Two slides on a torch holder are set by knob through a rack. Each has one of these pinions, so 1,200 a year. The datum is the middle of the rack's width, measured along the pinion's axis.

The rack is module 1, 20 degrees, 8 mm wide, with tooth tops 6.2 mm from the axis. On one side the housing has a 6 mm bearing hole from 5.3 to 9.5 mm. On the other a bush of 8 mm bore runs from 5.3 to 15.5 mm; the pinion goes in from that side, through a 17 mm bore, before the bush is fitted. The knob starts at 15.7 mm. It has an 8 mm bore 15 mm deep and a 3 mm cross hole 8 mm from its start.

One turn should move the slide roughly 45 mm. A firm hand applies 1 N m. Dusty, seldom oiled.

Fourteen teeth of module 1 move the slide 44 mm a turn. So few teeth would be undercut at standard depth. Shifting the profile by 0.2 mm avoids that and suits the 6.2 mm to the rack's tips. The tip diameter becomes 16.4 mm, which passes the 17 mm bore.

Shaft and teeth are one piece: turned from free-cutting steel, then hobbed. At 1 N m the tooth force is 1 / 0.007 = 143 N, roughly 60 MPa at the tooth root over the rack's 8 mm, so the steel needs no hardening. The teeth are 10 mm wide, which covers the rack with 1 mm to spare each side.

A 5.94 mm nose and a 7.94 mm shaft run in the two bearings, one on each side of the teeth, so the pinion cannot tip away from the rack. The shaft ends 14 mm inside the knob, with a reamed 3 mm hole for the pin.

The model, in CadQuery:

```python
"""Trim pinion."""

from math import acos, cos, degrees, pi, radians, sin, tan
import cadquery as cq

TRIM_MODULE, TRIM_TEETH, TRIM_SHIFT, TRIM_W, TRIM_SHAFT, TRIM_NOSE = 1, 14, 0.2, 10, 8, 6
TRIM_BACK = 9.5
KNOB_AT = 15.7
KNOB_PIN = 8
TRIM_BACKLASH = 0.08


def polar(r, angle):
    return (r * cos(radians(angle)), r * sin(radians(angle)))


def gear_outline(module, teeth, backlash, shift=0):
    """Involute teeth of 20 degrees with round roots; one stands on +x."""
    pitch, angle = module * teeth / 2, radians(20)
    base, tip, root = pitch * cos(angle), pitch + module * (1 + shift), pitch - module * (1.25 - shift)
    involute = lambda a: tan(a) - a
    half = lambda r: degrees((pi * module / 2 + 2 * shift * module * tan(angle) - backlash) / (2 * pitch) + involute(angle) - involute(acos(base / max(r, base))))
    foot = root + 0.15 * module
    radii = [base + (tip - base) * f for f in (0, 0.2, 0.55, 1)]
    wire = cq.Workplane("XY").moveTo(*polar(foot, -half(foot)))
    for k in range(teeth):
        mid = k * 360 / teeth
        rising = [polar(r, mid - half(r)) for r in radii]
        falling = [polar(r, mid + half(r)) for r in reversed(radii)]
        wire = (
            wire.lineTo(*rising[0])
            .spline(rising[1:], includeCurrent=True)
            .threePointArc(polar(tip, mid), falling[0])
            .spline(falling[1:], includeCurrent=True)
            .lineTo(*polar(foot, mid + half(foot)))
            .threePointArc(polar(root, mid + 180 / teeth), polar(foot, mid + 360 / teeth - half(foot)))
        )
    return wire.close()


TRIM_END = KNOB_AT + 14
TRIM_PROFILE = [(0, -TRIM_BACK), (TRIM_NOSE / 2 - 0.5, -TRIM_BACK), (TRIM_NOSE / 2 - 0.03, 0.5 - TRIM_BACK), (TRIM_NOSE / 2 - 0.03, -TRIM_W / 2),
                (TRIM_SHAFT / 2 - 0.03, -TRIM_W / 2), (TRIM_SHAFT / 2 - 0.03, TRIM_END - 0.5), (TRIM_SHAFT / 2 - 0.5, TRIM_END), (0, TRIM_END)]

shaft = cq.Workplane("XZ").polyline(TRIM_PROFILE).close().revolve(360, (0, 0, 0), (0, 1, 0))
gear = gear_outline(TRIM_MODULE, TRIM_TEETH, TRIM_BACKLASH, TRIM_SHIFT).extrude(TRIM_W / 2, both=True)
pin_hole = cq.Workplane("YZ", origin=(-TRIM_SHAFT / 2, 0, KNOB_AT + KNOB_PIN)).circle(3 / 2).extrude(TRIM_SHAFT)

result = shaft.union(gear).cut(pin_hole)
```
